- Carries the rubbery buffer that stops a staple gun's springs after each shot.
- Load: about 1,500 N downward for an instant, spread over the buffer; 56 N all the time. 100,000 shots.
- Datum: x from the nose front, z above the sole.
- Two side plates, 0.91 mm thick, inner faces 13.52 mm apart. Each has one slot, x 15.15–21.25, z 38.48–40.1.
- Buffer: 11.5 mm square, centred at x 18.2, its underside at z 40. A soft 4.4 mm peg points down from its middle and must be gripped.
- In front, the moving driver's back face is at x 8.26. A screw boss below reaches z 27.4. Stay ahead of x 30.
- 100,000 pieces a year.

The piece is a short bridge between two plates, hit hard in the middle. It is folded from 1.52 mm C45 steel in a progressive die, then hardened and blackened.

A flat strip would have to carry the blow in bending by its thickness alone. The two edges that run from plate to plate are therefore folded down to form ribs 8 mm deep. The inside bend radius is 2.3 mm, which suits this grade. The seat spans x 8.4 to 28, just clear of the driver, and leaves a flat top about 12 mm long for the buffer.

One tab, 6 mm wide, enters each plate. With 750 N on each, the shear is 750/(6 × 1.52) = 82 MPa. The hole for the peg is 4 mm, so the 4.4 mm peg is squeezed in it and swells below.

The model, in FreeCAD:

```python
"""Buffer seat."""

import FreeCAD as App
import Part
from FreeCAD import Vector

CHANNEL_IN = 11.7
CHANNEL_T = 0.91
PLATE_IN = CHANNEL_IN / 2 + CHANNEL_T
TAB_Y = 7.9
SEAT_T, SEAT_R, SEAT_X, SEAT_Z, SEAT_TAB = 1.52, 2.3, (8.4, 28), (32, 40), 6
BUFFER_X = sum(SEAT_X) / 2
BUFFER_PEG = 4

(x0, x1), (z0, z1), t = SEAT_X, SEAT_Z, SEAT_T


def rounded_block(width, height, radius):
    """Block across the plates, its two long top edges rounded."""
    block = Part.makeBox(
        width, 2 * PLATE_IN, height, Vector(BUFFER_X - width / 2, -PLATE_IN, z0)
    )
    edges = [
        e
        for e in block.Edges
        if e.BoundBox.ZMin > z0 + height / 2 and e.BoundBox.YLength > PLATE_IN
    ]
    return block.makeFillet(radius, edges)


inside = rounded_block(x1 - x0 - 2 * t, z1 - z0 - t, SEAT_R)

tabs = Part.makeBox(
    SEAT_TAB, 2 * TAB_Y, t, Vector(BUFFER_X - SEAT_TAB / 2, -TAB_Y, z1 - t)
)
tabs = tabs.makeFillet(0.6, [e for e in tabs.Edges if e.BoundBox.ZLength > t / 2])

peg_hole = Part.makeCylinder(BUFFER_PEG / 2, z1 - z0, Vector(BUFFER_X, 0, z0))

seat = rounded_block(x1 - x0, z1 - z0, SEAT_R + t)
seat = seat.cut(inside).fuse(tabs).removeSplitter().cut(peg_hole)

result = seat
Part.show(result)
```
